A hand-worked slide must shut off a full hopper above a metering roller, so that the roller can be cleaned. Origin: the roller's middle; x along it, y to the rear, z up, mm.

The throat spans x ±34, y −58 to 45. The slide's lane below it is 2.5 high (z 44.5 to 47), runs from y −62.5 to 49.5 and is blind at x −38.5. Its floor is open from y −58 to 45. Its front wall is 4 thick and ends at x 52.

The leading edge moves from x 34 (open) to −38 (shut). An M4 knob screw at (58, −74), in front of the lane, must stop it at both ends and lock it. A frame rail crosses above z 48 at x 125 to 145. With the gate shut, the roller, 50 across, slides out toward +x. Granules press with 20 N. Damp, corrosive dust. 20 a year.

The lane takes a 2 mm sheet with 0.5 mm to spare, so this is laser-cut 5052, tumbled and anodised against the fertiliser. The blade is 111 mm wide and rests 4 mm on the lane's floor along each edge. Under 20 N over a 103 mm span it sees about 6 MPa.

The lock must stay out of the granules. An arm 14 mm wide therefore runs outside the lane's front wall, parted from the blade by a 5 mm slit. Its slot is 76 mm long, so a 4 mm screw gives exactly 72 of travel, and the slot's ends are the stops.

The frame rail leaves no room for a handle above. The outer end is folded down instead, into a lip 60 mm wide that reaches 18 mm below the blade. With the gate shut and its blade down on the lane's floor, the roller still passes 1.5 mm under it.

The model, in FreeCAD:

```python
"""Gate: x runs from its leading edge, y from the roller's middle, z from the blade's underside."""

import math

import FreeCAD as App
import Part
from FreeCAD import Vector

THIN = 2
CLEAR = {3: 3.4, 4: 4.5, 5: 5.5}
CELL = 20
BASE_TOP = 295
POST_HIGH = 425
TOWER_TOP = BASE_TOP + POST_HIGH
HOPPER_POST_HIGH = 235
RIM_LONG, RIM_WIDE = 494, 404
RIM_X, RIM_Y = (RIM_WIDE - CELL) / 2, (RIM_LONG - CELL) / 2
RIM_Z = TOWER_TOP + HOPPER_POST_HIGH + CELL / 2
HOPPER_WALL = 3
HOPPER_TOP = RIM_Z + CELL / 2
HOPPER_ROWS = [(721, 37, -86, 23, 25), (731, 38, -87, 24, 26), (755, 72, -121, 58, 60),
               (795, 97, -137, 116, 58), (940, RIM_X - 12, 12 - RIM_Y, RIM_Y - 12, 47), (HOPPER_TOP, RIM_X - 10, 10 - RIM_Y, RIM_Y - 10, 49)]
GATE_LONG = 106
GATE_TRAVEL = 72
GATE_PLAY = 0.5
GATE_OPEN = HOPPER_ROWS[0][1] - HOPPER_WALL  # its leading edge
GATE_EDGES = (-62, 49)
GATE_GUIDES = (52, 64)
GATE_WALL, GATE_ARM = 4, 14  # the slot is in an arm that runs outside the lane's front wall, clear of the granules
GATE_SCREW = (58, GATE_EDGES[0] - GATE_WALL - 2 * GATE_PLAY - GATE_ARM / 2)
GATE_GRIP = (60, 18)  # width and depth of the lip that it is pulled and pushed by; with the gate shut, the roller slides out under it
THUMB_SCREW = (-12, 4, 0, 10, 12, 20, 24)  # its grip hangs free below the gate
LANE_END = GATE_TRAVEL - GATE_OPEN + GATE_PLAY  # the lane is blind at -x, and what the gate pushes there runs off into the chamber


def folded(points, thick, y):
    """The edge of a bent sheet about its middle line, bent at a radius of one thickness."""
    (start_x, start_z), (bend_x, _), (_, end_z) = points
    half = thick / 2
    centre = Vector(bend_x - 1.5 * thick, y, start_z - 1.5 * thick)

    def bend(radius):
        slant = radius * math.sqrt(0.5)
        return (centre + Vector(0, 0, radius), centre + Vector(slant, 0, slant), centre + Vector(radius, 0, 0))

    outer, inner = bend(2 * thick), bend(thick)
    top, bottom = Vector(start_x, y, start_z + half), Vector(start_x, y, start_z - half)
    end_out, end_in = Vector(bend_x + half, y, end_z), Vector(bend_x - half, y, end_z)
    return Part.Face(Part.Wire([
        Part.LineSegment(bottom, top).toShape(),
        Part.LineSegment(top, outer[0]).toShape(),
        Part.Arc(*outer).toShape(),
        Part.LineSegment(outer[2], end_out).toShape(),
        Part.LineSegment(end_out, end_in).toShape(),
        Part.LineSegment(end_in, inner[2]).toShape(),
        Part.Arc(inner[2], inner[1], inner[0]).toShape(),
        Part.LineSegment(inner[0], bottom).toShape(),
    ]))


GATE_MIDDLE, GRIP_X = sum(GATE_EDGES) / 2, GATE_LONG + 2 * THIN
GRIP_LINE = [(GATE_LONG, THIN / 2), (GRIP_X, THIN / 2), (GRIP_X, -GATE_GRIP[1])]


def slot(x, y, length, width):
    radius = width / 2
    left, right = x - length / 2 + radius, x + length / 2 - radius
    a, b = Vector(left, y - radius, 0), Vector(right, y - radius, 0)
    c, d = Vector(right, y + radius, 0), Vector(left, y + radius, 0)
    return Part.Face(Part.Wire([
        Part.LineSegment(a, b).toShape(),
        Part.Arc(b, Vector(right + radius, y, 0), c).toShape(),
        Part.LineSegment(c, d).toShape(),
        Part.Arc(d, Vector(left - radius, y, 0), a).toShape(),
    ]))


def gate_blank():
    """x runs from its leading edge; the slot's ends are its stops."""
    (front, rear), (screw_x, screw_y) = GATE_EDGES, GATE_SCREW
    arm, root = screw_y + GATE_ARM / 2, GATE_GUIDES[0] + LANE_END + GATE_PLAY
    points = [(0, rear), (0, front), (root, front), (root, arm), (0, arm), (0, arm - GATE_ARM), (GATE_LONG, arm - GATE_ARM), (GATE_LONG, rear)]
    outline = Part.makePolygon([Vector(x, y, 0) for x, y in points + points[:1]])
    blank = Part.Face(outline).extrude(Vector(0, 0, THIN))
    blank = blank.makeFillet(1.5, [e for e in blank.Edges if e.BoundBox.ZLength > THIN / 2])
    travel = slot(screw_x - GATE_OPEN + GATE_TRAVEL / 2, screw_y, GATE_TRAVEL + THUMB_SCREW[1], CLEAR[4])
    return blank.cut(travel.extrude(Vector(0, 0, THIN)))


grip = folded(GRIP_LINE, THIN, GATE_MIDDLE - GATE_GRIP[0] / 2).extrude(Vector(0, GATE_GRIP[0], 0))
part = gate_blank().fuse(grip).removeSplitter()
lip_corners = [e for e in part.Edges
               if abs(e.CenterOfMass.z + GATE_GRIP[1]) < 0.01 and e.BoundBox.YLength < 0.1]
part = part.makeFillet(5, lip_corners)

result = part
Part.show(result)
```
